- The rotating member of a spring-applied holding brake, squeezed between two flat steel faces.
- Hub: a 20 mm square with R2.5 corners, entering from the front. The disc must slide on it freely.
- Axial room: 7.2 mm from magnet pole to fixed plate. It also holds a 3 mm armature, which needs 0.2 mm of travel with the brake on.
- Fixed plate: 30 mm bore. Three spacers of 5 mm diameter stand at 23 mm radius, and the disc must run clear of them.
- Clamping force 134 N. It must hold at least 1.27 N m, dry, near 100 °C.
- It spins at up to 5000 r/min with the brake off.
- 50,000 a year.

Two faces under 134 N must hold 1.27 N m, so radius is worth having. The spacers leave 20.5 mm; I make the disc 39.5 mm across, which clears them by 0.75 mm. Both faces are relieved by 0.3 mm inside 34.5 mm, so only the outer band rubs, at 18.5 mm mean radius. The friction needed is 1.27 / (134 × 2 × 0.0185) = 0.26. A phenolic lining compound with at least 0.35 gives 1.7 N m.

The whole disc is lining, with no steel carrier. It is pressed and cured in a shut mould, square hole included. The faces are then turned to 4.0 mm, since 7.2 − 3 − 0.2 leaves exactly that; this thickness sets the brake's gap.

The hole tapers by 0.6° a side for the mould and has about 0.15 mm of play at its tightest, so the disc floats but rocks slightly. A 0.4 mm chamfer at the front helps the hub in.

CAD program (build123d, mm):

```python
"""Friction disc. Moulded lining; only its outer band rubs. Its play on the hub's square and the armature's on the spacers let the braked shaft rock 0.8 degrees each way."""

import math
from build123d import *

MOULD_DRAFT = 1
DISC_T = 4
DISC_D = 39.5
DISC_FACE_BORE = 34.5
DISC_RELIEF = 0.3
DISC_BORE_DRAFT = 0.6
HUB_FLATS = 20
HUB_CORNER_R = 2.5
HUB_NOSE = 0.4
HUB_PLAY = 0.14


def slope(angle):
    return math.tan(math.radians(angle))


def turned(profile):
    """The solid of a closed (radius, z) profile about z."""
    with BuildPart() as solid:
        with BuildSketch(Plane.XZ):
            Polygon(*profile, align=None)
        revolve(axis=Axis.Z)
    return solid.part


def drafted(sketch, z0, z1, angle, edge=0.0):
    """A sketch carried from z0 to z1, narrowing by the draft angle, with an edge radius at z1."""
    way = math.copysign(1, z1 - z0)
    with BuildPart() as prism:
        extrude(sketch.moved(Pos(0, 0, z0)), amount=abs(z1 - z0), dir=(0, 0, way))
        draft([f for f in prism.faces() if abs(f.normal_at().Z) < 0.5], Plane((0, 0, z0), z_dir=(0, 0, way)), angle)
        if edge:
            fillet(prism.faces().sort_by(Axis.Z)[-1 if way > 0 else 0].edges(), edge)
    return prism.part


def hub_square(flats):
    with BuildSketch() as square:
        RectangleRounded(flats, flats, HUB_CORNER_R, rotation=45)
    return square.sketch


stock = 0.0

r, face, lean = DISC_D / 2, DISC_FACE_BORE / 2, DISC_T * slope(MOULD_DRAFT)
with BuildPart() as disc:
    add(turned([(0, DISC_RELIEF), (face - DISC_RELIEF, DISC_RELIEF), (face + stock, -stock), (r - lean, -stock), (r, DISC_T + stock), (face + stock, DISC_T + stock),
                (face - DISC_RELIEF, DISC_T - DISC_RELIEF), (0, DISC_T - DISC_RELIEF)]))
    add(drafted(hub_square(HUB_FLATS + HUB_PLAY + 2 * DISC_T * slope(DISC_BORE_DRAFT)), 0, DISC_T, DISC_BORE_DRAFT), mode=Mode.SUBTRACT)
    chamfer(disc.faces().filter_by_position(Axis.Z, DISC_T - DISC_RELIEF, DISC_T - DISC_RELIEF).filter_by(Axis.Z)[0].inner_wires()[0].edges(), HUB_NOSE)

result = disc.part
```
